This piston and its rod drive a two-stage air pump: the ring-shaped room round the rod is the first stage, and a plunger held inside the rod is the second. From the piston's rod-side face, a yoke with an M10 x 1 thread 11.5 mm deep bears 63.5 mm back, and the plunger's 10.6 mm shank ends 45 mm back, with a 4 x 18 mm spring pin across it at 39; at the forward dead centre a fixed 24 mm boss enters the piston's front by 6.4 mm, and a 15 mm cylinder by 34.4. It runs in a 45 mm barrel and a 20 mm bush and rod seal, with a piston seal for a groove 40.1 mm across and 2.2 wide and a rider ring 42.1 inside and 5.6 wide, over a 28 mm stroke at 300 rpm, dry, under 3.7 kN each way. The yoke's roller pushes up to 14 mm off the rod's axis, which also bends the rod and its stem with up to 22 N m.

The fixed cylinder has to dip into the rod, so piston and rod are one hollow piece, with no joint to work loose. I turn it from 42CrMo4, then grind, chrome and polish the rod for the dry seal.

The piston is 44.6 mm across and 13 thick, just enough for both grooves; only the seal and ring touch the barrel. Its front is recessed 25 mm wide and 7 deep for the boss. The rod's bore is 15.5 mm, 0.25 mm a side clear of the cylinder, and leaves a 2.2 mm wall. Beyond it an 11.2 mm bore lets the plunger float and find its own axis.

The pin's holes are countersunk, so that their edges don't scrape the bush. The last 8 mm of rod is 19 mm across, with a ramp, and passes the seal untouched at assembly; it has flats for a 17 mm spanner. The stem's thread relief, 8.6 mm, is the weakest section: 3,700 / 58 = 64 MPa from the straight load. In a loose stem the bending would add 22,000 / 62 = 355 MPa, on and off twice a turn and always the same way, and break it in time, so the rod's shoulder must stay pressed on the yoke. That takes about 6.4 kN against the bending and 3.7 against the pull, 10.1 in all. I tighten the stem to 35 N m, for about 17 kN: 17,000 / 58 = 293 MPa of pull in the relief. About half the torque, 17 N m, twists it too, with 17,000 / 125 = 136 MPa of shear. Together that makes √(293² + 3 × 136²) = 376 MPa, under 60% of the 650 MPa at which quenched and tempered 42CrMo4 yields.

The model, in OpenSCAD:

```openscad
// Piston. Piston and hollow rod in one; the high-pressure cylinder dips into the rod.

$fn = 96;
eps = 0.01;

RELIEF_D = 8.6;
RELIEF_L = 2;
BORE = 45;
ROD_D = 20;
BOSS_D = 24;
BOSS_L = 7;
PISTON_D = 44.6;
PISTON_T = 13;
ROD_L = 63.5;
ROD_BORE = 15.5;
ROD_BORE_L = 22.5;
TAIL_D = 19;  // the tail passes the seal without touching it
TAIL_L = 8;
TAIL_RAMP = 2;
TAIL_FLATS = 17;
STEM_D = 10;
STEM_L = 10;
RING_ID = 42.1;
RING_W = 5.6;
SEAL_GROOVE = [40.1, 1.8, 4];
RING_GROOVE = [RING_ID - 0.1, 5.6, 5.8 + RING_W];
SHANK_D = 10.6;
SHANK_FLOOR = 45;
SHANK_PIN = 6;
FLOAT = 0.6;
SPRING_PIN_D = 4;
PIN_CHAMFER = 5.4;

ROD_RUN = ROD_D - 0.05;
CENTRE_D = 3;
STEM_END = -ROD_L - STEM_L;
ROD_TAIL = [
    [RELIEF_D, STEM_END], [STEM_D, STEM_END + 0.7], [STEM_D, -ROD_L],
    [TAIL_D, -ROD_L], [TAIL_D, TAIL_L - ROD_L]
];
ROD_START = TAIL_L + TAIL_RAMP - ROD_L;
STEM_RELIEF = [RELIEF_D, -ROD_L - RELIEF_L, -ROD_L];
PISTON_BORES = [
    [BOSS_D + 1, BOSS_L],
    [ROD_BORE, PISTON_T + ROD_BORE_L],
    [SHANK_D + FLOAT, PISTON_T + SHANK_FLOOR]
];
PIN_MOUTHS = [180, 0];

// (diameter, z) corners
profile = concat(
    [[0, STEM_END + CENTRE_D / 2 / tan(30)], [CENTRE_D, STEM_END]],
    ROD_TAIL,
    [[ROD_RUN, ROD_START], [ROD_RUN, 0], [PISTON_D, 0], [PISTON_D, PISTON_T], [0, PISTON_T]]
);

// half section of a ring-shaped groove
module tube(outside, inside, start, end) {
    translate([inside / 2, start])
        square([(outside - inside) / 2, end - start]);
}

module body() {
    rotate_extrude()
        difference() {
            polygon([for (c = profile) [c[0] / 2, c[1]]]);

            for (groove = [SEAL_GROOVE, RING_GROOVE, STEM_RELIEF])
                tube(BORE, groove[0], groove[1], groove[2]);

            for (b = PISTON_BORES)
                translate([-eps, PISTON_T - b[1]])
                    square([b[0] / 2 + eps, b[1] + eps]);
        }
}

// countersunk hole from the axis out through the rod wall
module pin_mouth() {
    cylinder(d = SPRING_PIN_D, h = ROD_RUN / 2 + eps);
    translate([0, 0, (ROD_RUN - PIN_CHAMFER) / 2])
        cylinder(r1 = 0, r2 = PIN_CHAMFER / 2 + eps, h = PIN_CHAMFER / 2 + eps);
}

difference() {
    body();

    for (a = PIN_MOUTHS)
        translate([0, 0, SHANK_PIN - SHANK_FLOOR])
            rotate([0, 90, a])
                pin_mouth();

    // spanner flats
    for (side = [-1, 1])
        translate([side * (TAIL_FLATS + 2) / 2 - 1, -ROD_D / 2, -ROD_L - eps])
            cube([2, ROD_D, TAIL_L + eps]);
}
```
